At the top of a router's vertical ball screw, one part has to hold the screw's thrust bearings and the motor, in line, against 3.5 kN either way. Measured from its lower end and from the 60 mm wide seat that it stands on, the screw's axis is 25 mm out, the back plate's top edge is 79 mm up, and M5 threads wait at 8.5, 21.5 and 52.5 mm, 23 mm either side of centre; a NEMA 23 motor (spigot 38.1, M5 on a 47.14 mm square) mounts 90 mm up, above a 25 mm coupling and a 19 mm hexagon lock nut, whose socket is 26 mm in outside diameter. Two 12 × 28 × 8 bearings and a 24 × 4 mm seal for the screw's 16 mm collar go in from below, closed by a cover with a spigot 3 mm long and four M3 screws on a 26 mm square, while a moving plate passes 45 mm out over the lowest 30 mm; 150 a year.

Bearings and motor share one foot, so the bracket is a single piece of 6061-T6, milled from bar and anodised. Each bore is cut in the same set-up as the face it must be square to.

The 28 mm bearing bore is 18.5 mm deep: 16 for the pair and 2.5 for the cover's 3 mm spigot, so that the cover stands 0.5 mm off the block and its screws clamp the outer rings. It ends on a shoulder 2 mm wide. Inside its 0.3 mm chamfer the ring bears on about 137 mm², or 26 MPa at 3.5 kN. The seal sits behind it.

The bearing block is 43 mm high, 2 mm under the passing plate. Two side walls, 13 mm thick, join it to the 12 mm motor flange, with a gusset at each end. The gap between them is open to the front, for the coupling's clamp screws.

The flange's heel rests on the plate's top edge and takes the downward thrust. Its 32 mm bore passes both coupling and socket. The two motor threads over the heel are blind; the other two go through.

The model, in CadQuery:

```python
"""Motor bracket, lying on its seat. The origin is on the seat, under the screw's axis, at the bearing block's lower end; X runs up the screw, Z out from the seat."""

import math
import cadquery as cq

SIDES = (-1, 1)
PITCH = {3: 0.5, 4: 0.7, 5: 0.8, 6: 1, 8: 1.25}
CLEAR = {3: 3.4, 5: 5.5, 6: 6.6}
CBORE = {3: 6, 5: 10, 6: 11}
CORE = {3: 2.5, 4: 3.3, 5: 4.2, 6: 5, 8: 6.8}
DRILL_POINT = 118
EDGE = 0.5  # chamfer round the motor face and lead-in of bores
CORNER = 6.5  # inside corners, for a 12 mm cutter
PLATE_L = 432
AXIS_H, SUPPORT_W, SUPPORT_H, SUPPORT_TOP_W, SUPPORT_Y = 25, 60, 43, 34, 23
BRACKET_AT, BRACKET_L, BEARING_BLOCK_L, FLANGE_T, FLANGE_W = 353, 90, 25, 12, 60
FLANGE_FRONT_CHAMFER, FLANGE_BACK_CHAMFER = 3, 2
WALL_H, GUSSET, GUSSET_R, EAVES_H = 27.5, 10, 5.5, 36.5
BRACKET_WINDOW_L = 45
BLOCK_SCREWS_AT, BLOCK_SCREW_GRIP = (8.5, 21.5), 31.5
WALL_SCREW_AT, WALL_SCREW_GRIP = 52.5, 21.5
MOTOR_SPIGOT, MOTOR_PILOT_PLAY, MOTOR_PILOT_DEPTH, MOTOR_SQUARE, MOTOR_THREAD = 38.1, 0.1, 3, 47.14, 7
MOTOR_BORE = 32  # passes the coupling, and a deep socket for the lock nut
FIXED_OD = 28
BEARING_W = 8
COVER_SPIGOT = 3
COVER_GAP = 0.5  # the cover stands off the block, so that its screws clamp the outer rings
COVER_SQUARE = 26
COVER_THREAD = 8
SEAL_OD = 24
SEAL_POCKET = 4.5
SEAL_HOLE = 17
MOTOR_PILOT = MOTOR_SPIGOT + MOTOR_PILOT_PLAY
COVER_SCREWS = [(i * COVER_SQUARE / 2, s * COVER_SQUARE / 2) for i in SIDES for s in SIDES]
BRACKET_SCREWS = [(x, s * SUPPORT_Y, grip) for x, grip in (*[(x, BLOCK_SCREW_GRIP) for x in BLOCK_SCREWS_AT], (WALL_SCREW_AT, WALL_SCREW_GRIP)) for s in SIDES]
HEEL_AT = PLATE_L - BRACKET_AT
FLANGE_AT = BRACKET_L - FLANGE_T
BEARING_BORE_L = COVER_SPIGOT - COVER_GAP + 2 * BEARING_W


def bracket_side():
    """Along the screw and above the seat: bearing block, gusset, wall, gusset, motor flange with its heel."""
    back, front = AXIS_H - FLANGE_W / 2, AXIS_H + FLANGE_W / 2
    return [
        (0, 0), (HEEL_AT, 0), (HEEL_AT, back), (BRACKET_L, back), (BRACKET_L, front), (FLANGE_AT, front),
        (FLANGE_AT, WALL_H + GUSSET), (FLANGE_AT - GUSSET, WALL_H),
        (BEARING_BLOCK_L + GUSSET, WALL_H), (BEARING_BLOCK_L, WALL_H + GUSSET),
        (BEARING_BLOCK_L, SUPPORT_H), (0, SUPPORT_H),
    ]


def core_depth(d, thread):
    """A blind hole is drilled three pitches past its thread."""
    return thread + 3 * PITCH[d]


def blind_thread(d, thread):
    """What drill and tap take out of a blind hole, from z = 0 downward."""
    r, deep = CORE[d] / 2, core_depth(d, thread)
    tip = deep + r / math.tan(math.radians(DRILL_POINT / 2))
    points = [(0, 0), (0, -tip), (r, -deep), (r, -thread), (d / 2, -thread), (d / 2, 0)]
    return cq.Workplane("XZ").polyline(points).close().revolve(360, (0, 0, 0), (0, 1, 0))


def stepped_bore(*steps):
    """A bore from z = 0 downward through (diameter, depth) steps, with a lead-in at its mouth."""
    r, top = steps[0][0] / 2, -EDGE
    points = [(0, 0), (r + EDGE, 0)]
    for d, depth in steps:
        points += [(d / 2, top), (d / 2, -depth)]
        top = -depth
    return cq.Workplane("XZ").polyline([*points, (0, top)]).close().revolve(360, (0, 0, 0), (0, 1, 0))


def at_points(plane, points, tool):
    """The tool, set at each of the points on a plane."""
    return cq.Workplane(plane).pushPoints(points).eachpoint(lambda loc: tool.val().moved(loc), True)


y = SUPPORT_W / 2
bearing_bore = stepped_bore((FIXED_OD, BEARING_BORE_L), (SEAL_OD, BEARING_BORE_L + SEAL_POCKET), (SEAL_HOLE, BEARING_BLOCK_L))
motor_bore = stepped_bore((MOTOR_PILOT, MOTOR_PILOT_DEPTH), (MOTOR_BORE, BRACKET_L - BEARING_BLOCK_L - BRACKET_WINDOW_L + CORNER))
cover_hole, motor_hole = blind_thread(3, COVER_THREAD), blind_thread(5, MOTOR_THREAD)
cover_face = cq.Plane(origin=(0, 0, AXIS_H), xDir=(0, 0, 1), normal=(-1, 0, 0))
motor_face = cq.Plane(origin=(BRACKET_L, 0, AXIS_H), xDir=(0, 0, -1), normal=(1, 0, 0))

gusset_corners = cq.selectors.BoxSelector(
    (BEARING_BLOCK_L - 1, -1, WALL_H - 1), (FLANGE_AT + 1, 1, WALL_H + GUSSET + 1)
)
bracket = (
    cq.Workplane("XZ")
    .polyline(bracket_side())
    .close()
    .extrude(y, both=True)
    .edges("|Y")
    .edges(gusset_corners)
    .fillet(GUSSET_R)
    .edges("|X")
    .edges(">Z")
    .chamfer(FLANGE_FRONT_CHAMFER)
    .edges("|X")
    .edges("<Z")
    .chamfer(FLANGE_BACK_CHAMFER)
    .faces(">X")
    .edges()
    .chamfer(EDGE)
)

# the bearing block's sloping shoulders
shoulder = (
    cq.Workplane("YZ")
    .polyline([(SUPPORT_TOP_W / 2, SUPPORT_H), (y, EAVES_H), (y, SUPPORT_H)])
    .close()
    .extrude(BEARING_BLOCK_L + GUSSET)
)
bracket = bracket.cut(shoulder).cut(shoulder.mirror("XZ"))

window = (
    cq.Workplane("XY")
    .center(BEARING_BLOCK_L + BRACKET_WINDOW_L / 2, 0)
    .rect(BRACKET_WINDOW_L, SUPPORT_TOP_W)
    .extrude(SUPPORT_H)
    .edges("|Z")
    .fillet(CORNER)
)
bracket = bracket.cut(window)

bracket = bracket.cut(at_points(cover_face, [(0, 0)], bearing_bore))
bracket = bracket.cut(at_points(cover_face, COVER_SCREWS, cover_hole))

bracket = bracket.cut(at_points(motor_face, [(0, 0)], motor_bore))
# M5, blind over the heel
bracket = bracket.cut(at_points(motor_face, [(MOTOR_SQUARE / 2, s * MOTOR_SQUARE / 2) for s in SIDES], motor_hole))
# M5 through
bracket = bracket.cut(
    cq.Workplane(motor_face)
    .pushPoints([(-MOTOR_SQUARE / 2, s * MOTOR_SQUARE / 2) for s in SIDES])
    .circle(5 / 2)
    .extrude(-FLANGE_T)
)

for x, across, grip in BRACKET_SCREWS:
    bracket = (
        bracket.copyWorkplane(cq.Workplane("XY", origin=(0, 0, SUPPORT_H)))
        .pushPoints([(x, across)])
        .cboreHole(CLEAR[5], CBORE[5], SUPPORT_H - grip, SUPPORT_H)
    )

result = bracket
```
